After winding, each slot of a servo motor's stator has to be closed, so that no wire can reach the rotor or touch a tooth tip. Distances below run outward from the slot's inner end.

- Slot: 4.6 wide at its inner end and widening outward; it opens to the bore through a 2.4 gap.
- A paper liner, 0.3 thick, covers both sides and ends at 0.2.
- Between liner and wires there is 0.34 of room on each side, down to a depth of 4.1.
- The wires begin at 0.7.
- End turns leave a clear way in from the end up to a depth of 4.3.
- Stack length 109.9; the end turns start 3 mm beyond it.
- Heat: up to 150 °C, then resin-filled.
- 36 a motor, 43,200 a year.

A flat strip would leave a path for sparks at its edges, so this closure is a shallow U with its back to the bore. Its legs go between liner and wires and end at a depth of 4 mm. They lap the liner by over 3 mm, and no wire sees bare steel.

The back is 3.9 mm wide and cannot pass the 2.4 mm opening. It lies 0.05 mm inside the tooth tips, clear of the bore.

The material is calendered aramid paper, worked as card: 0.3 mm fits the 0.34 mm room and stands 220 °C. It is cut and creased flat, which suits 43,200 pieces a year. At 113.9 mm it reaches 2 mm past each end of the stack and slides in below the end turns.

CAD program (OpenSCAD, mm):

```openscad
// Slot wedge. x runs outward from the motor's axis, so the slot's inner end is at x = 51.5; z runs along the slot.

$fn = 144;

GLUE = 0.05;  // glue lines
SHEET_T = 0.35;
SHEETS = 314;
STACK_L = SHEET_T * SHEETS;
SLOTS = 36;
SLOT_PITCH = 360 / SLOTS;
SLOT_TOP = 51.5;
TOOTH_W = 4.4;
PAPER_T = 0.3;
OVERHANG = 2;
RESIN = 0.02;
WEDGE_TIP = SLOT_TOP + 4;  // its legs lie inside the liner's, and lap them by over 3
WEDGE_R = 0.7;

// The teeth are parallel, so a slot widens outward.
function slot_half_width(r, inset = 0) =
    let (half = SLOT_PITCH / 2)
    r * tan(half) - (TOOTH_W / 2 + inset) / cos(half);

WEDGE_L = STACK_L + 2 * OVERHANG;

// One face of a folded strip, closed across its tips.
module strip_outline(back, tips, inset, crease) {
    start = back + crease;
    y_start = slot_half_width(start, inset);
    y_tips = slot_half_width(tips, inset);
    y_crease = slot_half_width(start, inset + crease);
    hull() {
        for (side = [-1, 1])
            translate([start, side * y_crease])
                circle(r = crease);
        polygon([[start, -y_start], [tips, -y_tips], [tips, y_tips], [start, y_start]]);
    }
}

// Paper creased to a U, in a slot along x; z = 0 is its middle.
module folded_strip(back, tips, inset, crease, length) {
    linear_extrude(height = length, center = true)
        difference() {
            strip_outline(back, tips, inset, crease);
            strip_outline(back + PAPER_T, tips + PAPER_T, inset + PAPER_T, crease - PAPER_T);
        }
}

folded_strip(SLOT_TOP + GLUE, WEDGE_TIP, GLUE + PAPER_T + RESIN, WEDGE_R, WEDGE_L);
```
